- Protects a cable bundle where it passes through a hollow steel pivot in a robot's shoulder or elbow.
- The pivot's bore is Ø32 and 28 mm long, with hard edges at both ends. Its outer end is a flat flange. The screw heads there leave a clear circle of Ø45.
- The bundle is about 25 mm across: rubber-jacketed leads and an air tube. It turns off square 11 mm past the flange, and in the elbow it also bends by about 75° right at the pivot's inner end.
- The joint swings by up to 275°, at up to 410°/s. The leads twist and slide in the bore all the while.
- The part must stay put without screws.
- 800 a year, two in each arm.

Leads that rub on a steel edge for years wear through, so the bore gets a sleeve of acetal, which is slippery and needs no oil.

The bundle wants 25 mm. A Ø29 bore gives it 2 mm all round and still leaves a wall of 1.5 mm. The sleeve runs the pivot's full 28 mm, so the inner steel edge is covered as well.

At the outer end a Ø37 flange, 1.5 mm thick, covers the other edge and stops the sleeve from creeping inward. It stays well inside the screw heads. The body is Ø32.08, so 0.08 mm of interference holds it. The bundle bends over both mouths of the bore as it twists and slides, and the corners of a plain 0.3 mm chamfer would wear the jackets. So the outer mouth has a radius of 2 mm, and the inner one, where the wall is only 1.5 mm, a radius of 1 mm.

At 800 a year I turn it from rod; a mould for so plain a bush wouldn't pay.

CAD program (CadQuery, mm):

```python
"""Trunnion liner."""

import cadquery as cq

TRUNNION_START, TRUNNION_BORE = -24, 32
OUTER = [(TRUNNION_BORE + 0.08, 4), (37, 5.5)]  # diameter, up to z
BORE = 29
INNER_ROUND, OUTER_ROUND = 1, 2  # the bundle bends over these radii, at the bore's two mouths
CHAMFER = 0.3

start = TRUNNION_START
(sleeve_d, shoulder), (flange_d, top) = OUTER
sleeve_r, flange_r, bore_r = sleeve_d / 2, flange_d / 2, BORE / 2

result = (
    cq.Workplane("XZ")
    .moveTo(bore_r, start + INNER_ROUND)
    .lineTo(bore_r, top - OUTER_ROUND)
    .tangentArcPoint((bore_r + OUTER_ROUND, top), relative=False)
    .lineTo(flange_r - CHAMFER, top)
    .lineTo(flange_r, top - CHAMFER)
    .lineTo(flange_r, shoulder + CHAMFER)
    .lineTo(flange_r - CHAMFER, shoulder)
    .lineTo(sleeve_r, shoulder)
    .lineTo(sleeve_r, start + CHAMFER)
    .lineTo(sleeve_r - CHAMFER, start)
    .lineTo(bore_r + INNER_ROUND, start)
    .tangentArcPoint((bore_r, start + INNER_ROUND), relative=False)
    .close()
    .revolve(360, (0, 0), (0, 1))
)
```
